- Carries a customer's instrument across a boat's bilge. Centre x = -1168; y from the centreline, port negative; z up.
- Instrument: 5 kg, on four M6 screws, 85 along the boat by 120 across. At 5 g it presses with 245 N.
- Socket box beside it at y = -122, held by two M4 screws 74 apart along the boat.
- Rests on plastic stringers 8 thick at y = ±150, top z = 82. Two 3.5 tapping screws hold it to each, 92 apart along the boat.
- Room along the boat: x = -1238 to -1102.
- Underneath, a bilge pump 58 across stands at y = 0, with an outlet reaching y = 57. An echo sounder with a 50 cap stands on the hull at y = -98, z = -3, leans 19 degrees inboard and draws out along that lean. Both must lift out with this part in place.
- Damp salt air. One a boat, 40 a year.

The pump and the sounder decide the shape. One slot, 62 wide and running from y = -102 to 66, lets either of them lift out. It leaves only a strip of 29 on each side to carry the instrument over a span of 300.

Each strip bends by 61 x 90 = 5,500 N mm at 5 g. Left flat, 1.9 mm sheet would see about 450 MPa beside the nut's hole and fold. A lip turned up 18 along each edge brings that to about 35 MPa.

So the tray is a shallow channel of 5052 sheet, 120 long and 320 wide, laser-cut and bent twice. The lips point up, away from the pump.

Four 8.7 holes take M6 clinch nuts, and two of 5.4 take M4 ones, so every screw is driven from above. Four plain 4 mm holes fix the tray to the stringers.

The part in CadQuery (millimetres):

```python
"""Payload tray."""

import cadquery as cq

CLINCH = {3: (4.2, 6.3, 1.5), 4: (5.4, 7.9, 2), 6: (8.7, 11, 4)}  # self-clinching nuts: hole, body, height

STRINGER_Y = 150
SHEET_T = 1.9
PAYLOAD_Z = 82
PAYLOAD_X, PAYLOAD_L = -1168, 120  # the tray's middle along the boat, and its length
PAYLOAD_SCREWS = (PAYLOAD_X - 46, PAYLOAD_X + 46)
EAR_HOLE = 7
TRAY_HALF = 160
PAYLOAD_LIP, PAYLOAD_PATTERN = 18, (85, 120)  # four M6 nuts hold an instrument
PAYLOAD_WINDOW = (62, -102, 66)  # width, and y of its ends: the echo sounder, and the pump with its outlet and clip, lift out through it
PAYLOAD_NUTS = [(PAYLOAD_X + a * PAYLOAD_PATTERN[0] / 2, b * PAYLOAD_PATTERN[1] / 2) for a in (-1, 1) for b in (-1, 1)]
PAYLOAD_SOCKET = ((PAYLOAD_X, -122), (60, 28, 24), [(20, 0), (-20, 0)])


def ear_holes(units):
    return [(x + side * (size[0] / 2 + EAR_HOLE), y) for (x, y), size, _ in units for side in (-1, 1)]


width, port, starboard = PAYLOAD_WINDOW

# the bent sheet: the inside radius is one thickness
inside = (
    cq.Workplane("XY", origin=(PAYLOAD_X, 0, PAYLOAD_Z + SHEET_T))
    .box(PAYLOAD_L - 2 * SHEET_T, 2 * TRAY_HALF, PAYLOAD_LIP, centered=(True, True, False))
    .edges("|Y and <Z")
    .fillet(SHEET_T)
)
tray = (
    cq.Workplane("XY", origin=(PAYLOAD_X, 0, PAYLOAD_Z))
    .box(PAYLOAD_L, 2 * TRAY_HALF, PAYLOAD_LIP, centered=(True, True, False))
    .edges("|Y and <Z")
    .fillet(2 * SHEET_T)
    .cut(inside)
    .edges("|X and >Z")
    .fillet(6)
)

openings = (
    cq.Workplane("XY", origin=(0, 0, PAYLOAD_Z))
    .pushPoints([(PAYLOAD_X, (port + starboard) / 2)])
    .slot2D(starboard - port, width, 90)
    .extrude(SHEET_T)
)
for places, d in (
    ([(x, y) for x in PAYLOAD_SCREWS for y in (-STRINGER_Y, STRINGER_Y)], 4),
    (ear_holes([PAYLOAD_SOCKET]), CLINCH[4][0]),
    (PAYLOAD_NUTS, CLINCH[6][0]),
):
    openings = openings.pushPoints(places).circle(d / 2).extrude(SHEET_T)

result = tray.cut(openings)
```
